Job: hold a keg coupler's lever up or down until the user squeezes. Datum: the latch's pivot; x toward the grip's end, z up.

- Pivot: 3 mm pin between lever cheeks 12.6 mm apart.
- Lever down: it hooks into an undercut in a fixed post, 8 mm wide, that stands between the latch's walls. The undercut's face slopes up from x −8.6, z −12.6 to its apex at x −11.3, z −10.2; 165 N.
- Lever up, tilted 25°: it rests in a slot 4.8 mm wide, against a pin face at x −3.7, z −15.5, axes kept level; 180 N.
- Swing: 20°, stopped by a rib at x 35, z 4.8.
- Inside: a spring coil 11.7 mm across and 7.9 mm wide.
- Trigger cover: clips on from below with barbs 3 mm wide at x 5.5 and 53, undersides at z −10.4.
- Three fingers must fit along it.
- Wet; ten changes a day; 20,000 a year.

A channel folded from sheet gives two pivot walls, room for the spring and a stiff trigger in one piece. At this volume a progressive die makes it.

The sheet is 1.2 mm and the channel 12 mm wide, which leaves 9.6 mm inside for the coil and, with 0.8 mm free on each side, the post. The floor runs 59.5 mm past the pivot for the fingers. The walls taper toward that end, and their upper edge meets the rib when squeezed.

At the front the floor ends in a 3.3 mm tongue, bent up 20° to lie along the undercut's face, so the load pulls it in. It narrows from 5.6 to 2.4 mm to find the slot.

With 180 N at its tip, 4.1 mm from the start of the bend, the steel sees 180 × 4.1 / (5.6 × 1.2² / 6) = 550 MPa. Soft 304 would bend, so I use stainless 420 and harden it. It resists rust less well, hence the polish.

Four windows, 4 mm wide, take the cover's barbs.

CAD program (FreeCAD, mm):

```python
"""Latch."""

import FreeCAD as App
import Part
from FreeCAD import Vector

SHEET, BEND_R, LATCH_W, FLOOR_Z, PAWL_X, LATCH_END = 1.2, 1.8, 12, -15, -3.6, 59.5
LATCH_WALL = [(LATCH_END, -3, 4), (22, 7, 30), (-1.5, 8.3, 2), (-10, -7, 2), (PAWL_X, FLOOR_Z + BEND_R)]
TONGUE_L, TONGUE_W, HOOK_ANGLE, PIVOT_HOLE = 3.3, (5.6, 2.4), 20, 3.2
WINDOWS, WINDOW_W, SILL_Z = ((5.5, 6.5), (53, 3.5)), 4, -10.7  # x and height of the snap windows


def polygon_face(points):
    """The flat face inside a closed polygon."""
    return Part.Face(Part.makePolygon(points + points[:1]))


def round_edges(solid, radius, midpoints):
    """Fillet the straight edges that have these midpoints."""
    edges = [e for e in solid.Edges if any(e.CenterOfMass.distanceToPoint(p) < 1e-4 for p in midpoints)]
    return solid.makeFillet(radius, edges)


def trough(width, bottom, radius):
    """A long block up to z = 10 with its lower edges rounded."""
    block = Part.makeBox(2 * LATCH_END, width, 10 - bottom, Vector(-LATCH_END, -width / 2, bottom))
    return round_edges(block, radius, [Vector(0, y, bottom) for y in (-width / 2, width / 2)])


out, inside, under = LATCH_W / 2, LATCH_W / 2 - SHEET, FLOOR_Z - SHEET
root, tip, bend_z = TONGUE_W[0] / 2, TONGUE_W[1] / 2, FLOOR_Z + BEND_R

outline = [(PAWL_X, under), (LATCH_END, under)] + [corner[:2] for corner in LATCH_WALL]
side = polygon_face([Vector(x, out, z) for x, z in outline]).extrude(Vector(0, -LATCH_W, 0))
for x, z, radius in LATCH_WALL[:-1]:
    side = round_edges(side, radius, [Vector(x, 0, z)])

latch = trough(LATCH_W, under, BEND_R + SHEET).cut(trough(2 * inside, FLOOR_Z, BEND_R)).common(side)

# The tongue is bent up so far that the keg's thrust can't turn it out; its taper finds the notches
bend_axis = Vector(PAWL_X, 0, bend_z), Vector(0, 1, 0)
hook = polygon_face([
    Vector(PAWL_X, -root, under),
    Vector(PAWL_X, root, under),
    Vector(PAWL_X, root, FLOOR_Z),
    Vector(PAWL_X, -root, FLOOR_Z),
]).revolve(*bend_axis, HOOK_ANGLE)
tongue = polygon_face([
    Vector(PAWL_X - TONGUE_L, -tip, under),
    Vector(PAWL_X, -root, under),
    Vector(PAWL_X, root, under),
    Vector(PAWL_X - TONGUE_L, tip, under),
]).extrude(Vector(0, 0, SHEET))
tongue = round_edges(
    tongue, SHEET / 2, [Vector(PAWL_X - TONGUE_L, y, under + SHEET / 2) for y in (-tip, tip)]
)
tongue = tongue.rotated(*bend_axis, HOOK_ANGLE)
latch = latch.fuse(hook).fuse(tongue)

latch = latch.cut(Part.makeCylinder(PIVOT_HOLE / 2, LATCH_W, Vector(0, out, 0), Vector(0, -1, 0)))
for x, height in WINDOWS:
    window = Part.makeBox(WINDOW_W, LATCH_W, height, Vector(x - WINDOW_W / 2, -out, SILL_Z))
    corners = [
        Vector(corner_x, 0, z)
        for corner_x in (x - WINDOW_W / 2, x + WINDOW_W / 2)
        for z in (SILL_Z, SILL_Z + height)
    ]
    latch = latch.cut(round_edges(window, SHEET / 2, corners))

result = latch.removeSplitter()
Part.show(result)
```
